- Lifting handle of a flush hatch latch. Two fingers hook it; it draws back a sprung catch, then raises the hatch with up to 150 N.
- Datum: hinge pin's axis (3 mm pin, walls 14.2 mm apart); y towards the frame, z outwards.
- Seat: 53 mm round, 52 over flats, centred at y −15.5, top at z 3.7, round a 40.6 mm finger bowl.
- Fixed strip alongside: 57 mm wide, top at z 7.2. Its edge is a chevron, apex y −4.2, falling 10° each side; its face slopes 30° from upright, foot towards the handle. A 14.6 mm notch runs on to y 6.3.
- Stop: wall at y −4, z 2.2 to −8.1.
- Catch: front face at y 2.8, z −10 to −17, between prongs 8.1 mm apart. Push it back 9 to 10 mm; in a slam it leaves and returns.
- Return spring on the pin: 5.2 mm across, 5.7 mm long.
- Salt spray; 20,000 yearly.

Fingers, salt and a 150 N pull call for solid 316, investment cast. Gate and riser are ground off, the pivot is drilled and reamed in line, and the face is polished.

The finger opening is 36.5 by 17.4 mm, with a scallop under its rear edge. Its lower edge, round the rear and both sides, is rounded by 1 mm: there two fingers pull with up to 75 N each, and a sharp corner would cut into them. The scallop's rim is eased by 3 mm, so that the rounding runs on over it unbroken. A drive tab hangs 14.8 mm below the pin. At 40° of lift its rounded corner bears 13 mm below the pin and has moved the catch 9.6 mm. There the slanted ends of two ears land flat on the stop wall. Beside the pin the ears are cut back to 3 mm, so nothing else touches. They are 3.6 mm thick and leave 6.4 mm between them for the spring.

Chamfers of 1 mm on the tab's rear edges steer the returning prongs past it. A recess 1.5 mm deep drops over the seat, with 0.8 mm to spare at the flats. The edge along the strip slants 35°, to swing clear of the strip's 30°.

The model, in FreeCAD:

```python
"""Handle, drawn face up from the centre of the face's underside; the hinge pin's axis lies at y 15.5, z -2.2."""

import FreeCAD as App
import Part
from FreeCAD import Vector
from math import cos, radians, sin, tan

FACE, FACE_T = 57, 5
CLIP, CLIP_R = 6, 6
BEVEL, BEVEL_R, EDGE_R = 3, 2.5, 0.3
GAP = 1.2
GAP_APEX = 11.3
CHEVRON = 10
ROOT_R = 1
HANDLE_SLANT = 35  # the handle's edge clears the strip as it swings
WALL, CAST_R = 1.8, 0.5
FLANGE_T = 1.5
BOWL_DEPTH = 10
STOP_Y = 11.5
ROOF_Z = -BOWL_DEPTH - WALL
TONGUE_W, NOSE_Y, NOSE_R = 13.6, 21.2, 14
ROLL_Y, ROLL_R, ROLL_SLOPE = 18.3, 2, 58
OPENING_D, OPENING_APEX, OPENING_LOW, OPENING_SLOPE, OPENING_R = 36.5, 3.5, -14, 11.5, 4
SCALLOP_R, SCALLOP_H = 28, 1.5
PULL_R, RIM_R = 1, 3  # the edge on which the fingers pull, and the scallop's rim, eased so that the rounding runs on over it
SKIRT = 1.7  # rim round the recess that covers the seat
BAR_D, BAR_Z = 38.6, 0.5  # the chevron bar and the tongue reach down into the bowl
PIVOT_Y, PIVOT_Z, LIFT = 15.5, -2.2, 40
EYE_D = 3.2
EAR_T, EAR_Y, EAR_Z, EAR_END = 3.6, 12.5, -4.2, 17.7  # cut back beside the pin, so that only their ends meet the stop
TAB_W, TAB_Y, TAB_Z, TAB_R = 7.6, 18.3, -17, 1.5  # drive tab
TAB_LEAD = 1  # chamfers that steer the prongs past the tab as the catch springs out


def near(body, *points):
    """The edge next to each point."""
    return [min(body.Edges, key=lambda edge: edge.distToShape(Part.Vertex(*point))[0]) for point in points]


def both_sides(body, *points):
    """The same, with their mirror images."""
    return near(body, *points, *[(-x, y, z) for x, y, z in points if x])


def at_height(body, *heights):
    """The edges centred at these heights; a plate's upright edges are centred at half its thickness."""
    return [edge for edge in body.Edges if round(edge.CenterOfMass.z, 4) in heights]


def opening_rim(body):
    """The edges round the opening in the top face."""
    top_face = max(body.Faces, key=lambda face: face.CenterOfMass.z)
    return min(top_face.Wires, key=lambda wire: wire.Length).Edges


def polygon(points):
    """A flat face with these corners."""
    return Part.Face(Part.makePolygon(points + points[:1]))


def rounded_polygon(points, radius, corners):
    """The same, with the corners of these indices rounded."""
    edges, ends = [], []
    for i, point in enumerate(points):
        if i not in corners:
            ends.append((point, point))
            continue
        back = (points[i - 1] - point).normalize()
        ahead = (points[(i + 1) % len(points)] - point).normalize()
        half = back.getAngle(ahead) / 2
        start = point + back * (radius / tan(half))
        end = point + ahead * (radius / tan(half))
        middle = point + (back + ahead).normalize() * (radius / sin(half) - radius)
        edges.append(Part.Arc(start, middle, end).toShape())
        ends.append((start, end))
    for (_, start), (end, _) in zip(ends, ends[1:] + ends[:1]):
        edges.append(Part.makeLine(start, end))
    return Part.Face(Part.Wire(Part.sortEdges(edges)[0]))


def face_blank():
    """The whole face, with clipped corners and a blended bevel."""
    blank = Part.makeBox(FACE, FACE, FACE_T, Vector(-FACE / 2, -FACE / 2, 0))
    blank = blank.makeChamfer(CLIP, at_height(blank, FACE_T / 2))
    blank = blank.makeFillet(CLIP_R, at_height(blank, FACE_T / 2))
    blank = blank.makeChamfer(BEVEL, at_height(blank, FACE_T))
    return blank.makeFillet(BEVEL_R, at_height(blank, FACE_T, FACE_T - BEVEL))


def handle_side(apex, width, end, angle):
    """All on the handle's side of the gap, with a tongue of this width up to end."""
    fall = tan(radians(CHEVRON))
    right = [(FACE, -FACE), (FACE, apex - FACE * fall), (width / 2, apex - width / 2 * fall), (width / 2, end)]
    left = [(-x, y) for x, y in reversed(right)]
    outline = [Vector(x, y, FACE_T) for x, y in right + left]
    roots = (2, 5)
    slant = Vector(0, -tan(radians(angle)), -1) * FACE_T
    return rounded_polygon(outline, ROOT_R, roots).extrude(slant)


lift = radians(LIFT)
reach = PIVOT_Y - STOP_Y


def heel(y):
    """A point on the ears' slanted edge, which lands flat on the stop wall at full lift."""
    return y, PIVOT_Z - (reach + (y - PIVOT_Y) * cos(lift)) / sin(lift)


handle = face_blank()

# recess
underside = min(handle.Faces, key=lambda face: face.CenterOfMass.z)
handle = handle.cut(underside.makeOffset2D(-SKIRT).extrude(Vector(0, 0, FLANGE_T)))
rear = handle  # the half behind the bar is finished from this

# deeper bar and tongue; the spring's coil nests between tongue and tab
bar = Part.makeCylinder(BAR_D / 2, FLANGE_T - BAR_Z, Vector(0, 0, BAR_Z)).common(
    Part.makeBox(FACE, EAR_Y, FACE_T, Vector(-FACE / 2, 0, 0))
)
tongue = Part.makeBox(TONGUE_W, NOSE_Y, FLANGE_T - BAR_Z, Vector(-TONGUE_W / 2, 0, BAR_Z))
handle = handle.fuse(bar.fuse(tongue)).removeSplitter()
handle = handle.common(handle_side(GAP_APEX - GAP, TONGUE_W, NOSE_Y + FACE_T, HANDLE_SLANT))

# ears
ear = polygon([
    Vector(TONGUE_W / 2, y, z)
    for y, z in [(EAR_Y, FLANGE_T), (EAR_Y, EAR_Z), heel(PIVOT_Y), heel(EAR_END), (NOSE_Y + 1, heel(EAR_END)[1]),
                 (NOSE_Y + 1, FLANGE_T)]
]).extrude(Vector(-EAR_T, 0, 0))
handle = handle.fuse(ear).fuse(ear.mirror(Vector(0, 0, 0), Vector(1, 0, 0)))

# drive tab
tab = Part.makeBox(TAB_W, NOSE_Y + 1 - TAB_Y, FLANGE_T - TAB_Z, Vector(-TAB_W / 2, TAB_Y, TAB_Z))
tab = tab.makeFillet(TAB_R, near(tab, (0, TAB_Y, TAB_Z)))
handle = handle.fuse(tab).removeSplitter()

# its lead-in
for x in (-TAB_W / 2, TAB_W / 2):
    lead_in = polygon([
        Vector(x + TAB_LEAD, TAB_Y, ROOF_Z),
        Vector(x, TAB_Y + TAB_LEAD, ROOF_Z),
        Vector(x - TAB_LEAD, TAB_Y, ROOF_Z),
        Vector(x, TAB_Y - TAB_LEAD, ROOF_Z),
    ]).extrude(Vector(0, 0, TAB_Z - ROOF_Z))
    handle = handle.cut(lead_in)

# the tongue rolls down into the notch
top = (NOSE_R - NOSE_Y + ROLL_Y, FACE_T)
knee = (NOSE_R, FACE_T - (NOSE_Y - ROLL_Y) * tan(radians(ROLL_SLOPE)))
nose_centre = Vector(0, NOSE_Y - NOSE_R, 0)
roll = rounded_polygon(
    [nose_centre + Vector(x, 0, z) for x, z in [
        (top[0] - ROLL_R, FACE_T), top, knee, (NOSE_R, TAB_Z), (FACE, TAB_Z), (FACE, FACE_T + 1),
        (top[0] - ROLL_R, FACE_T + 1)]],
    ROLL_R,
    (1, 2),
)
nose = roll.rotated(nose_centre, Vector(0, 0, 1), 30).revolve(nose_centre, Vector(0, 0, 1), 120)
handle = handle.cut(nose).removeSplitter()

# finger opening
side = OPENING_APEX - FACE / 2 * tan(radians(OPENING_SLOPE))
opening = polygon([
    Vector(-FACE / 2, OPENING_LOW, 0),
    Vector(FACE / 2, OPENING_LOW, 0),
    Vector(FACE / 2, side, 0),
    Vector(0, OPENING_APEX, 0),
    Vector(-FACE / 2, side, 0),
]).extrude(Vector(0, 0, FACE_T))
opening = opening.common(Part.makeCylinder(OPENING_D / 2, FACE_T))
# the two outermost corners get the small radius
corners = sorted(at_height(opening, FACE_T / 2), key=lambda edge: abs(edge.CenterOfMass.x))
opening = opening.makeFillet(OPENING_R, corners[:-2])
corners = sorted(at_height(opening, FACE_T / 2), key=lambda edge: abs(edge.CenterOfMass.x))
opening = opening.makeFillet(ROOT_R, corners[-2:])
handle = handle.cut(opening).removeSplitter()
handle = handle.makeFillet(EDGE_R, opening_rim(handle))
handle = handle.makeFillet(EDGE_R, both_sides(handle, (TONGUE_W / 2, STOP_Y, FACE_T)))
inner = TONGUE_W / 2 - EAR_T
handle = handle.makeFillet(
    CAST_R,
    both_sides(handle, (0, TAB_Y, BAR_Z), (inner, PIVOT_Y, BAR_Z), (inner, TAB_Y, PIVOT_Z)),
)

# finger scallop under the opening's rear edge
dome = (
    Part.makeSphere(SCALLOP_R)
    .rotated(Vector(0, 0, 0), Vector(0, 1, 0), 90)
    .translated(Vector(0, OPENING_LOW, FLANGE_T + SCALLOP_H - SCALLOP_R))
    .common(Part.makeBox(FACE, FACE, FACE_T, Vector(-FACE / 2, OPENING_LOW - FACE / 2, FLANGE_T)))
)
# the half behind the bar, with the opening's lower edge rounded for the fingers
rear = rear.cut(opening)
rear = rear.makeFillet(EDGE_R, opening_rim(rear))
rear = rear.cut(dome)
rear = rear.makeFillet(RIM_R, near(rear, (0, OPENING_LOW - SCALLOP_R / 3, FLANGE_T)))
rear = rear.makeFillet(PULL_R, near(rear, (0, OPENING_LOW, FLANGE_T + SCALLOP_H)))
behind = Part.makeBox(2 * FACE, FACE, 2 * FACE, Vector(-FACE, -FACE, -FACE))
handle = handle.cut(behind).fuse(rear.common(behind)).removeSplitter()

eye = Part.makeCylinder(EYE_D / 2, TONGUE_W, Vector(-TONGUE_W / 2, PIVOT_Y, PIVOT_Z), Vector(1, 0, 0))
handle = handle.cut(eye)

result = handle
Part.show(result)
```
